- Base of a 7 kg robotic mower, and lower half of its dry housing. Sizes in mm from the ground under the rear axle; x forward, z up.
- Drive units: axis x 0, z 93; seats y ±106; spigot 41; screws ±27 along, ±15 up. Wheels start at y ±115.
- Battery, from below, outside the dry room: 115 × 44 × 76, or 134 long with its terminal shoe and leads, centre x −49, top z 148. Lid screws y ±79.
- Cutter guide: axis x 140, seat z 92, bore 98, four screws at 45°, radius 60. It clamps the 2.5 bead of a rubber bellows on the chassis's collar, in a gap of 1.8.
- Caster: axis x 290, bushes 10 at z 84 and 108; swings within radius 60 below z 66, and within radius 41 from there up to z 82.
- Board screws: x 31 and 74, y 0 and ±70, z 120; x 290, y ±40, z 129.
- Cover: z 130.5, x −90 to 320, y ±91, eleven screws, 3.5 sponge cord.
- Shell seats: (−74, ±105, 160), (128, ±107, 160), (296, ±101, 144).
- Holes: 16 for the grommet of the battery's leads, at (−40, 57.3) in the well's roof; 8 for a vent, at (252, 62) in the floor. Cables 3.8.
- Bumps: 72 N per wheel, 62 N at the caster.
- 60,000 yearly.

This piece carries drives, cutter, caster and shell, so it must be stiff and tight. I mould it in glass-filled polypropylene with 3 mm walls and 1° of draft. The mould parts at the flange round the rim, and one slide on each side forms a motor port with its four screw bosses.

The floor lies at z 66 and steps up to 84 ahead of x 235, because the caster swings there. The battery's well is an island that opens downward, so changing the battery never opens the dry room. A collar and four bosses round the cutter's opening carry the guide.

The rim has a groove 4 mm wide and 2.5 mm deep, which squeezes the 3.5 mm cord by 29 %. The caster's 62 N acts well below its bushes, so their 16 mm boss has four ribs down to the floor. Tall posts for boards and shell are cored from underneath, to avoid thick sections that would sink. Forks on the ribs and on one mast hold the cables.

The part in FreeCAD (millimetres):

```python
"""Chassis."""

import math
import FreeCAD as App
import Part
from FreeCAD import Vector

WALL = 3  # housings
THIN = 2.5  # small mouldings
DRAFT = 1  # degrees
PILOT, CLEAR, BOSS = 3.1, 4.3, 8.4  # for 3.9 mm thread-forming screws
SMALL_PILOT = 2.3
SMALL_BOSS = 6.4
BODY_SCREWS = [(-74, 105, 160), (128, 107, 160), (296, 101, 144)]  # x, y, height of the chassis's posts
DIAL_X = 12
FLOOR_Z, NOSE_FLOOR_Z, FLOOR_STEP_X, RIM_Z = 66, 84, 228, 128
TUB = [(320, 91, 45), (-90, 91, 25)]  # outside, at the rim
PLATEAU = [(338, 118, 70), (112, 118, 10), (100, 112, 10), (-106, 112, 18)]  # the flange round the rim
COVER_LUGS = [(-101, 0, 180), *((x, s * y, s * a) for x, y, a in [(-50, 102, 90), (52, 102, 90), (155, 102, 90), (250, 102, 90), (325, 70, 26)] for s in (1, -1))]  # x, y, heading outward
COVER_SCREWS = [(x, y) for x, y, heading in COVER_LUGS]
GROOVE_W = 4
GROOVE_H = 2.5
COVER_Z = RIM_Z + GROOVE_H
AXLE_Z = 93
PORT_Y, PORT_BORE, PORT_SCREW = 106, 41, (27, 15)
WHEEL_MOTOR_D = 36
MODULE = 2
GEAR_TEETH = 64
CUT_X = DIAL_X + MODULE * GEAR_TEETH
COLLAR_R = 49
COLLAR_Z = 92
GUIDE_SCREW_R = 60
BEAD_GAP = 1.8
COLLAR_TOP = COLLAR_Z - BEAD_GAP
CASTER_X = 290
BUSH_D = 10
BUSH_HIGH = 108
CASTER_BOSS_D = 16
WELL_X = -49
WELL_L = 44.4
WELL_W = 134
WELL_TOP = 148
LID_SCREW_Y = 79
PACK_W = 76
MAIN_AT = (50, 0, 120)
MAIN_SCREWS = [(x, y) for x in (-19, 24) for y in (-70, 0, 70)]
SENSOR_AT = (CASTER_X, 0, 129)
SENSOR_SCREWS = [(0, -40), (0, 40)]
GROMMET_D = 16
BATTERY_HOLE = (-40, 57.3)
VENT_D, VENT_AT = 8, (252, 62)
CABLE_D = 3.8
BRIDGE_ANGLE, BRIDGE_Z, MAST_R = 28, 179, 77  # the blade motor's cable crosses from the top of the cutter's guide to a mast of the chassis
WALL_FORKS_X, WALL_FORKS_Y, WALL_FORK_Z = (190, 130), (72, 80), 121


def slope(depth, angle=DRAFT):
    return abs(depth) * math.tan(math.radians(angle))


def polar(r, angle, x=0, y=0):
    return x + r * math.cos(math.radians(angle)), y + r * math.sin(math.radians(angle))


def both(points):
    """Each point and its twin on the other side."""
    return [(p[0], s * p[1], *p[2:]) for p in points for s in (1, -1)]


def whole(half):
    """A closed outline from its left half."""
    return [*half, *((x, -y, r) for x, y, r in reversed(half) if y)]


def rectangle(length, width, r, x=0, y=0):
    return [(x + a * length / 2, y + b * width / 2, r) for a, b in ((1, 1), (-1, 1), (-1, -1), (1, -1))]


def outline(corners, grow=0.0, z=0.0):
    """A polygon through corners (x, y, radius), counter-clockwise, with rounded corners, grown outward."""
    points, arcs = [Vector(c[0], c[1], z) for c in corners], []
    for k, corner in enumerate(points):
        a = (corner - points[k - 1]).normalize()
        b = (points[(k + 1) % len(points)] - corner).normalize()
        turn, out = math.atan2(a.cross(b).z, a.dot(b)), Vector(a.y + b.y, -a.x - b.x, 0)
        p = corner + out * (grow / (1 + a.dot(b)))
        r = max(corners[k][2] + math.copysign(1, turn) * grow, 0.3) if corners[k][2] else 0
        reach = r * math.tan(abs(turn) / 2)
        out.normalize()
        arcs.append((p - a * reach, p - out * math.copysign(r / math.cos(turn / 2) - r, turn), p + b * reach))
    edges = []
    for arc, following in zip(arcs, arcs[1:] + arcs[:1]):
        if (arc[0] - arc[2]).Length > 1e-6:
            edges.append(Part.Arc(*arc).toShape())
        edges.append(Part.LineSegment(arc[2], following[0]).toShape())
    return Part.Wire(edges)


def stack(corners, *levels):
    """A drafted solid: the outline at each (height, growth)."""
    return Part.makeLoft([outline(corners, grow, z) for z, grow in levels], True, True)


def pegs(places, d, root, tip, angle=0.6):
    """Bosses, or the pins that form holes: d across at the tip, and drafted wider toward the root."""
    wide = d / 2 + slope(tip - root, angle)
    return [Part.makeCone(wide, d / 2, abs(tip - root), Vector(p[0], p[1], root), Vector(0, 0, tip - root)) for p in places]


def rib(a, b, root, tip, thick=1.6, angle=0.6):
    """A drafted rib from a to b."""
    length, turn = math.dist(a[:2], b[:2]), math.degrees(math.atan2(b[1] - a[1], b[0] - a[0]))
    solid = stack(rectangle(length, thick, 0), (root, slope(tip - root, angle)), (tip, 0))
    return solid.rotated(Vector(0, 0, 0), Vector(0, 0, 1), turn).translated(Vector((a[0] + b[0]) / 2, (a[1] + b[1]) / 2, 0))


def across(profile, y0, y1):
    """A side profile of (x, z) points, drawn through from y0 to y1."""
    points = [Vector(x, y0, z) for x, z in profile]
    return Part.Face(Part.makePolygon(points + points[:1])).extrude(Vector(0, y1 - y0, 0))


def fork_slot(at, heading, way=1, d=CABLE_D):
    """A slot that grips a cable which runs through at along heading, with a flared mouth 5 mm above it, or below."""
    levels = [(-way * d / 2, 0), (way * 3.5, 0.06), (way * 5.2, 0.8)]
    return stack(rectangle(8, d - 0.2, 0), *levels).rotated(Vector(0, 0, 0), Vector(0, 0, 1), heading).translated(Vector(*at))


def pair(solid):
    return [solid, Part.makeCompound([solid]).mirror(Vector(0, 0, 0), Vector(0, 1, 0))]


PORT = App.Placement(Vector(0, PORT_Y, AXLE_Z), App.Rotation(Vector(1, 0, 0), -90))  # the left port's face, z outward
PORT_SLIDE = PORT_SCREW[0] + 10
PORT_SCREWS = [(a * PORT_SCREW[0], b * PORT_SCREW[1]) for a in (1, -1) for b in (1, -1)]
GUIDE_SCREWS = [polar(GUIDE_SCREW_R, 45 + 90 * k) for k in range(4)]
MAST_AT, MAST_TOP = polar(MAST_R, BRIDGE_ANGLE, CUT_X), BRIDGE_Z - 12
POSTS = [*((MAIN_AT[0] + x, y, FLOOR_Z, MAIN_AT[2]) for x, y in MAIN_SCREWS), *((SENSOR_AT[0] + x, y, NOSE_FLOOR_Z, SENSOR_AT[2]) for x, y in SENSOR_SCREWS)]


def tub_form(inset=0.0):
    low = FLOOR_Z + inset
    tub = stack(whole(TUB), (low, -slope(RIM_Z - low) - inset), (RIM_Z + 4 * inset, slope(4 * inset) - inset))
    tub = tub.cut(across([(FLOOR_STEP_X - 0.8 * inset, 50), (FLOOR_STEP_X + 7 - 0.8 * inset, NOSE_FLOOR_Z + inset), (400, NOSE_FLOOR_Z + inset), (400, 50)], -150, 150))
    return tub.makeFillet(4.5 - inset, [e for e in tub.Edges if e.BoundBox.ZMax < NOSE_FLOOR_Z + inset + 0.1])


def well_form(grow=0.0):
    """The battery's well, open underneath."""
    return stack(rectangle(WELL_L, WELL_W, 5, WELL_X), (FLOOR_Z + (1 if grow else -1), grow + slope(WELL_TOP - FLOOR_Z)), (WELL_TOP + grow, grow))


def post_hollows():
    """The tall posts are cored from underneath."""
    under_boards = [peg for x, y, floor, top in POSTS for peg in pegs([(x, y)], 7, floor - 1, top - 16, 1.5)]
    return under_boards + pegs([MAST_AT], 9, FLOOR_Z - 1, MAST_TOP - THIN, 1) + [peg for x, y, z in both(BODY_SCREWS) for peg in pegs([(x, y)], 8, RIM_Z - WALL - 1, z - WALL, 1)]


PACK_Z = WELL_TOP - 0.4 - PACK_W

port = pegs([(0, 0)], 48, -18, 0)[0]
port = port.multiFuse(pegs(PORT_SCREWS, BOSS, -18, 0) + [rib((x * 0.7, y * 0.7), (x, y), -18, -1, 2) for x, y in PORT_SCREWS]).removeSplitter()

chassis = tub_form()
chassis = chassis.fuse(stack(whole(PLATEAU), (RIM_Z - WALL, -0.1), (RIM_Z, 0)))
slide = Part.makeBox(2 * PORT_SLIDE, 30, 1, Vector(-PORT_SLIDE, 0, -1))
slide = slide.rotated(Vector(0, 0, 0), Vector(1, 0, 0), DRAFT).translated(Vector(0, TUB[0][1] + 0.5, RIM_Z - WALL))
chassis = chassis.cut(pair(slide))  # draft for the port's slide
chassis = chassis.multiFuse(pair(port.transformed(PORT.toMatrix())))
chassis = chassis.fuse(stack(whole(TUB), (RIM_Z - 1, GROOVE_W + 1.6), (COVER_Z, GROOVE_W + 1.5)))  # rim with the seal's groove
chassis = chassis.cut(stack(whole(TUB), (RIM_Z, GROOVE_W), (COVER_Z + 1, GROOVE_W + 0.05)).cut(stack(whole(TUB), (RIM_Z - 1, 0.02), (COVER_Z + 2, -0.05))))
chassis = chassis.cut(tub_form(WALL))
chassis = chassis.multiFuse(pegs(COVER_SCREWS, BOSS, RIM_Z - 1, COVER_Z) + pegs(COVER_SCREWS, BOSS - 0.4, RIM_Z - 1, COVER_Z - 16))
chassis = chassis.multiFuse([peg for x, y, z in both(BODY_SCREWS) for peg in pegs([(x, y)], 12.4, RIM_Z - 1, z, 1)])
chassis = chassis.multiFuse([rib((x, s * 90), (x, s * 109), RIM_Z - 1, RIM_Z - 14, 2) for x in (75, 105, 185, 220) for s in (1, -1)])  # gussets under the flange

# battery well, collar of the cutter, caster boss, posts, motor saddles and floor ribs
chassis = chassis.multiFuse([well_form(WALL), *pegs(both([(WELL_X, LID_SCREW_Y)]), 10, FLOOR_Z + 1, FLOOR_Z + 12)])
chassis = chassis.multiFuse(pegs([(CUT_X, 0)], 2 * (COLLAR_R + WALL), FLOOR_Z + 1, COLLAR_TOP) + pegs([(CUT_X + x, y) for x, y in GUIDE_SCREWS], BOSS - 0.6, FLOOR_Z + 1, COLLAR_Z))
chassis = chassis.multiFuse([rib((CUT_X + x * 0.85, y * 0.85), (CUT_X + x, y), FLOOR_Z + 1, COLLAR_TOP - 1.8) for x, y in GUIDE_SCREWS])
chassis = chassis.multiFuse(pegs([(CASTER_X, 0)], CASTER_BOSS_D, NOSE_FLOOR_Z + 1, BUSH_HIGH))
chassis = chassis.multiFuse([rib(polar(6, a, CASTER_X), polar(24, a, CASTER_X), NOSE_FLOOR_Z + 1, BUSH_HIGH - 8) for a in (45, 135, 225, 315)])
chassis = chassis.multiFuse([peg for x, y, floor, top in POSTS for peg in (*pegs([(x, y)], 12, floor + 1, top - 13, 1.5), *pegs([(x, y)], SMALL_BOSS, top - 14, top))])
saddles = [rib((-23, y), (22, y), FLOOR_Z + 1, AXLE_Z - 6, 2) for y in (-32, 32)]
motor = Part.makeCylinder(WHEEL_MOTOR_D / 2 + 0.3, 120, Vector(0, -60, AXLE_Z), Vector(0, 1, 0))
chassis = chassis.multiFuse([saddle.cut(motor) for saddle in saddles])
chassis = chassis.multiFuse([rib((x, -88), (x, 88), FLOOR_Z + 1, FLOOR_Z + 11) for x in (52, CUT_X, 208)])

# mast and forks for the cables
chassis = chassis.multiFuse(pegs([MAST_AT], 13.4, FLOOR_Z + 1, MAST_TOP, 1))
mast_fork = rib(polar(6, BRIDGE_ANGLE + 90, *MAST_AT), polar(6, BRIDGE_ANGLE - 90, *MAST_AT), MAST_TOP - 1, BRIDGE_Z + 5, 2)
chassis = chassis.fuse(mast_fork.cut(fork_slot((*MAST_AT, BRIDGE_Z), BRIDGE_ANGLE)))
for x in WALL_FORKS_X:
    wall_fork = rib((x, WALL_FORKS_Y[0] - 6), (x, TUB[0][1] - 2.5), FLOOR_Z + 1, WALL_FORK_Z + 5)
    chassis = chassis.multiFuse(pair(wall_fork.cut([fork_slot((x, y, WALL_FORK_Z), 0) for y in WALL_FORKS_Y])))
chassis = chassis.removeSplitter()

chassis = chassis.cut([well_form(), *post_hollows(), *pegs([(CUT_X, 0)], 2 * COLLAR_R, FLOOR_Z - 1, COLLAR_Z + 1)])
chassis = chassis.fuse(rib((WELL_X - 16, WELL_W / 2 - 15), (WELL_X - 16, WELL_W / 2 + 2), WELL_TOP + 1, PACK_Z + 20))  # keeps the pack's shoe on
chassis = chassis.cut([side for hole in (*pegs([(0, 0)], PORT_BORE - 0.4, 1, -22), *pegs(PORT_SCREWS, PILOT - 0.1, 1, -14)) for side in pair(hole.transformed(PORT.toMatrix()))])
chassis = chassis.cut(pegs(COVER_SCREWS, PILOT - 0.1, COVER_Z + 1, COVER_Z - 17) + pegs([(CUT_X + x, y) for x, y in GUIDE_SCREWS], PILOT - 0.2, COLLAR_Z + 1, FLOOR_Z + WALL))
chassis = chassis.cut([peg for x, y, floor, top in POSTS for peg in pegs([(x, y)], SMALL_PILOT - 0.05, top + 1, top - 13.5)])
chassis = chassis.cut([Part.makeCylinder(CLEAR / 2, 5, Vector(x, y, z - 4)) for x, y, z in both(BODY_SCREWS)])
chassis = chassis.cut([Part.makeCylinder(2.5, 10.5, Vector(x, y, FLOOR_Z - 1)) for x, y in both([(WELL_X, LID_SCREW_Y)])])  # M4 inserts
chassis = chassis.cut(Part.makeCylinder(BUSH_D / 2 - 0.02, 30, Vector(CASTER_X, 0, NOSE_FLOOR_Z - 1)))
chassis = chassis.cut([Part.makeCylinder(d / 2, WALL + 2, Vector(*at, z - 1)) for at, z, d in ((BATTERY_HOLE, WELL_TOP, GROMMET_D), (VENT_AT, NOSE_FLOOR_Z, VENT_D))])

result = chassis.removeSplitter()
Part.show(result)
```
